Lowest moving stage of a pallet fork's tine, 1700 mm long; 240 yearly. x, y from its middle, z from the mounting plane, in mm.
- Rollers 47 × 24 each side: z 197.5, y ±88–112, play 0.3, 11 kN each. End rollers run under z 150. Bending 15.5 kN m.
- Plastic side guides, 36 high, z 197.5: they reach in to y ±86.1 and run on the groove floors, play 0.1 a side.
- Room: walls y ±113; next stage z 254; gears below reach z 168, y −6 to 69.
- Spine, 76 wide, on z 252: M10 x ±70/210/350/490/630/835, dowels Ø12 ±420/560/600, all y ±28. Dowel holes are reamed through slide and spine together; the two stay a marked pair.
- Under z 243: chain rail, M5 ±120/360/600, y 0; rack, y 58, M10 ±55/300/595, pins Ø8 ±335.
- Chain wheels Ø135, 43 wide, x ±732, z 236, moving 2 in, 13 out; the chain on their outer half reaches 81 from the axis; axle screws M8, y ±61; jack blocks ±680, y ±32.
- Blocks: top (−654, −92.5), bottom (815, −82). Chain anchors: M8 (−805/−785, −93). Repeat half-turned.
- Blocks: M6 ±13, dowel Ø6.
- Flags, M5: −y side x 550/570, z 241; +y side x −650/−630, z 246.

Gears work from below and a spine sits on top, so the section is a channel open downward: 222 × 102 mm, with a 9 mm web and a pocket 152 mm wide. Its top at z 252 clears the next stage by 2 mm.

The channel alone has a second moment of about 7.8 × 10⁶ mm⁴. With 15.5 kN m and 63 mm to the lower edge, that is about 125 MPa, far below the yield of 42CrMo4, and the spine helps.

Each side has a 47.3 mm groove for the rollers, flared 2 mm over the last 12 mm so that they run in softly. At 11 kN the contact pressure is near 890 MPa. So the tracks are induction-hardened and ground, together with the underside for the end rollers.

I mill it from hot-extruded channel and relieve it before finishing the tracks. Windows 44 mm wide pass the chain wheels, and slots let their axles move 15 mm. The screws of the chain rail and the rack go in from above and are countersunk.

The part in CadQuery (millimetres):

```python
"""Lower slide. A channel whose grooves are induction-hardened, and ground with its underside, on which the end rollers run. Spine, chain rail and rack are screwed to its web."""

import math
import cadquery as cq

LENGTH = 1700
LOWER_STROKE, UPPER_STROKE = 1200, 1200  # from the centre to the stops: of this slide, and of the next stage on it
TRACK_PLAY = 0.3  # of a roller in its groove
PIN_PRESS = 0.03
DOWEL, DOWEL_SEAT = (6, 20), 10  # ISO 8734, and how deep it is pressed in
CLEAR = {5: 5.5, 6: 6.6, 8: 9, 10: 11, 12: 13.5}  # clearance holes
SINK = {5: 11.3, 6: 13.5, 8: 18, 10: 22.5}  # countersinks for ISO 10642
PITCH = {3: 0.5, 4: 0.7, 5: 0.8, 6: 1, 8: 1.25, 10: 1.5, 12: 1.75}
TAP_DEPTH = {3: 8, 4: 10, 5: 10, 6: 13, 8: 15, 10: 19}  # blind holes are drilled three pitches deeper


def both(*values):
    """The values on both sides of the middle."""
    return sorted({s * v for v in values for s in (-1, 1)})


GEAR_W = 22
RACK_ROW_Y = 47
CHAIN_12B = (19.05, 12.07, 11.68, 1.9, 16.1, 5.72, 22.7, 4.6)
CHAIN_STRETCH = 0.0008
CHAIN_PITCH = CHAIN_12B[0] * (1 + CHAIN_STRETCH)
TRANSFER_LINKS = 174
WHEEL_LINKS = 24
WHEEL_R = CHAIN_PITCH / 2 / math.sin(math.pi / WHEEL_LINKS)
TIE_CHAIN = (12.7, 10.9, 8, 1.55, 0.15, 4.45, 8)
TIE_PITCH = TIE_CHAIN[0]
TIE_LINKS = 99
TIE_WHEEL_LINKS = math.pi / math.asin(TIE_PITCH / 2 / WHEEL_R)
YOKE_REACH = 12
CHAIN_EYE_X = -545
TIE_EYE_X = 655
LOOP_X = ((TRANSFER_LINKS - WHEEL_LINKS / 2) * CHAIN_PITCH + YOKE_REACH + (TIE_LINKS - TIE_WHEEL_LINKS / 2) * TIE_PITCH + CHAIN_EYE_X - TIE_EYE_X) / 4  # the middles of the bends
WHEEL_X = LOOP_X - 0.5  # before the jack screws tension the chain
BASE_ROLLER_D = 47
BASE_ROLLER_Z = 197.5
LOWER_W, LOWER_BOTTOM, LOWER_TOP, LOWER_GROOVE_Y = 222, 150, 252, 86
LOWER_GROOVE_H = BASE_ROLLER_D + TRACK_PLAY
LEAD_IN = (12, 2)  # the grooves' mouths flare, so that rollers run in softly
POCKET_Y, POCKET_TOP = 76, 243
LOWER_WEB = LOWER_TOP - POCKET_TOP
SPINE_Y = 38
SPINE_WALL = 16
SPINE_SCREW_X = both(70, 210, 350, 490, 630)
SPINE_END_SCREW_X = 835
SPINE_SCREW_Y = 28
SPINE_DOWEL = (12, 26)
SPINE_DOWEL_X = both(420, 560, 600)
RAIL_SCREW_X = both(120, 360, 600)
WHEEL_WINDOW_X, WHEEL_WINDOW_W, WHEEL_WINDOW_R = (655, 830), 2 * (SPINE_Y - SPINE_WALL), 10.5  # as wide as the spine's channel
AXLE_TAKE_UP = 15
AXLE_TAKE_UP_AT = 5.5
AXLE_SCREW_Y = 61  # outside the spine's rollers, so that a driver reaches the axles' screws on the built fork
JACK_Y = 32
JACK_REACH = 19.5
RACK_SCREW_X = both(55, 300, 595)
RACK_PIN_X = both(335)
RACK_Y = RACK_ROW_Y + GEAR_W / 2
LEAF_Y = 75
STOP_L = 64
STOP_SCREW_X = 13
BUFFER = (18, 20, 6, 8)
LOWER_DOG_X, UPPER_DOG_X, LOWER_DOG_Y, LANE_Y = 815, 630, 82, 92.5
LOWER_STOP_X = UPPER_DOG_X - STOP_L - BUFFER[1] - UPPER_STROKE
ANCHOR_X = -795
ANCHOR_SCREW = (10, 18)
SHEET_T = 2
END_BRACKET_X = 640
FLAG_SCREW = (10, 17)
LOWER_FLAG_X = {-1: LOWER_STROKE - END_BRACKET_X, 1: -END_BRACKET_X}  # by side
LOWER_FLAG_Z = {-1: 256, 1: 229}  # a flag's underside; on +y its screws lie above it
RACK_PIN = (8, 70, 1.5, 2)  # through the lower slide's web and the 48 high seat between web and rack, into the rack


def diagonal(points):
    """Points of the near side, and the same turned half round."""
    return [(s * x, s * y) for s in (1, -1) for x, y in points]


def mirrored(half):
    """A whole outline from its right half."""
    return half + [(-u, v) for u, v in reversed(half)]


def tapped(places, d):
    """A blind tapped hole, down from each of the places."""
    return places.cboreHole(d - PITCH[d], d, TAP_DEPTH[d], TAP_DEPTH[d] + 3 * PITCH[d])


def countersunk(places, d, depth):
    return places.cskHole(CLEAR[d], SINK[d], 90, depth)


def above(body, z, points):
    """Places on the body's face at z that looks up."""
    face = cq.Workplane("XY", origin=(0, 0, z))
    return body.copyWorkplane(face).pushPoints(points)


def below(body, z, points):
    """Places on the body's face at z that looks down."""
    face = cq.Workplane(cq.Plane(origin=(0, 0, z), xDir=(1, 0, 0), normal=(0, 0, -1)))
    return body.copyWorkplane(face).pushPoints([(x, -y) for x, y in points])


def beside(body, y, points):
    """Places on the body's face at y that looks away from the middle, at points (x, z)."""
    side = 1 if y > 0 else -1
    face = cq.Workplane(cq.Plane(origin=(0, y, 0), xDir=(-side, 0, 0), normal=(0, side, 0)))
    return body.copyWorkplane(face).pushPoints([(-side * x, z) for x, z in points])


def groove_outline(z, high):
    """A roller groove along a slide, flared at both ends."""
    end, (run, rise) = LENGTH / 2, LEAD_IN
    half = [(end - run, z - high / 2), (end, z - high / 2 - rise), (end, z + high / 2 + rise), (end - run, z + high / 2)]
    return mirrored(half)


def pairs(centres, offset):
    return [x + s * offset for x in centres for s in (-1, 1)]


def stop_screws(places):
    return [(u, y) for x, y in places for u in pairs([x], STOP_SCREW_X)]


def stop_holes(body, face, z, places):
    """Two screws and a dowel for each block, on a face that looks up or down."""
    body = tapped(face(body, z, stop_screws(places)), 6)
    return face(body, z, places).hole(DOWEL[0] - PIN_PRESS, DOWEL_SEAT + 2)


LOWER_DOGS, LOWER_STOPS = diagonal([(LOWER_DOG_X, -LOWER_DOG_Y)]), diagonal([(LOWER_STOP_X, -LANE_Y)])
SPINE_SCREWS, SPINE_END_SCREWS, SPINE_DOWELS = ([(x, y) for x in xs for y in both(SPINE_SCREW_Y)] for xs in (SPINE_SCREW_X, both(SPINE_END_SCREW_X), SPINE_DOWEL_X))
RAIL_SCREWS = [(x, 0) for x in RAIL_SCREW_X]
WHEEL_WINDOWS = [(x, 0) for x in both(sum(WHEEL_WINDOW_X) / 2)]
AXLE_SLOTS = [(x, y) for x in both(WHEEL_X + AXLE_TAKE_UP_AT) for y in both(AXLE_SCREW_Y)]
ANCHOR_SCREWS = [(x, -ANCHOR_SCREW[1]) for x in both(ANCHOR_SCREW[0])]
LOWER_ANCHOR_SCREWS = diagonal([(ANCHOR_X + x, y - LEAF_Y) for x, y in ANCHOR_SCREWS])
JACK_BLOCKS = [(x, y) for x in both(WHEEL_X - JACK_REACH - STOP_L / 2) for y in both(JACK_Y)]
LOWER_FLAG_SCREWS = {-1: [(x, LOWER_FLAG_Z[-1] + SHEET_T - FLAG_SCREW[1]) for x in pairs([LOWER_FLAG_X[-1]], FLAG_SCREW[0])],
                     1: [(x, LOWER_FLAG_Z[1] + FLAG_SCREW[1]) for x in pairs([LOWER_FLAG_X[1]], FLAG_SCREW[0])]}  # by side

groove = groove_outline(BASE_ROLLER_Z, LOWER_GROOVE_H)
slide = (
    cq.Workplane("YZ")
    .polyline(mirrored([(POCKET_Y, POCKET_TOP), (POCKET_Y, LOWER_BOTTOM), (LOWER_W / 2, LOWER_BOTTOM), (LOWER_W / 2, LOWER_TOP)]))
    .close()
    .extrude(LENGTH / 2, both=True)
)
for y in (-LOWER_GROOVE_Y, LOWER_W / 2):
    slide = slide.cut(cq.Workplane("XZ", origin=(0, y, 0)).polyline(groove).close().extrude(LOWER_W / 2 - LOWER_GROOVE_Y))

# windows for the return wheels, and slots that take up the chain's wear
windows = (
    cq.Workplane("XY", origin=(0, 0, LOWER_TOP))
    .pushPoints(WHEEL_WINDOWS)
    .rect(WHEEL_WINDOW_X[1] - WHEEL_WINDOW_X[0], WHEEL_WINDOW_W)
    .extrude(-LOWER_WEB)
    .edges("|Z")
    .fillet(WHEEL_WINDOW_R)
)
slide = slide.cut(windows)
slide = above(slide, LOWER_TOP, AXLE_SLOTS).slot2D(AXLE_TAKE_UP + CLEAR[8], CLEAR[8]).cutBlind(-LOWER_WEB)

slide = above(slide, LOWER_TOP, SPINE_SCREWS).hole(CLEAR[10], LOWER_WEB)
slide = countersunk(below(slide, POCKET_TOP, SPINE_END_SCREWS), 10, LOWER_WEB)  # flush, so that a key reaches the jack screws
slide = above(slide, LOWER_TOP, SPINE_DOWELS).hole(SPINE_DOWEL[0], LOWER_WEB)
slide = countersunk(above(slide, LOWER_TOP, RAIL_SCREWS), 5, LOWER_WEB)
slide = countersunk(above(slide, LOWER_TOP, [(x, RACK_Y) for x in RACK_SCREW_X]), 10, LOWER_WEB)
slide = above(slide, LOWER_TOP, [(x, RACK_Y) for x in RACK_PIN_X]).hole(RACK_PIN[0], LOWER_WEB)
slide = above(slide, LOWER_TOP, stop_screws(JACK_BLOCKS)).hole(6, LOWER_WEB)
slide = above(slide, LOWER_TOP, JACK_BLOCKS).hole(DOWEL[0] - PIN_PRESS, LOWER_WEB)
slide = tapped(above(slide, LOWER_TOP, LOWER_ANCHOR_SCREWS), 8)
slide = stop_holes(slide, above, LOWER_TOP, LOWER_STOPS)
slide = stop_holes(slide, below, LOWER_BOTTOM, LOWER_DOGS)
for side, flag_screws in LOWER_FLAG_SCREWS.items():
    slide = tapped(beside(slide, side * LOWER_W / 2, flag_screws), 5)

result = slide
```
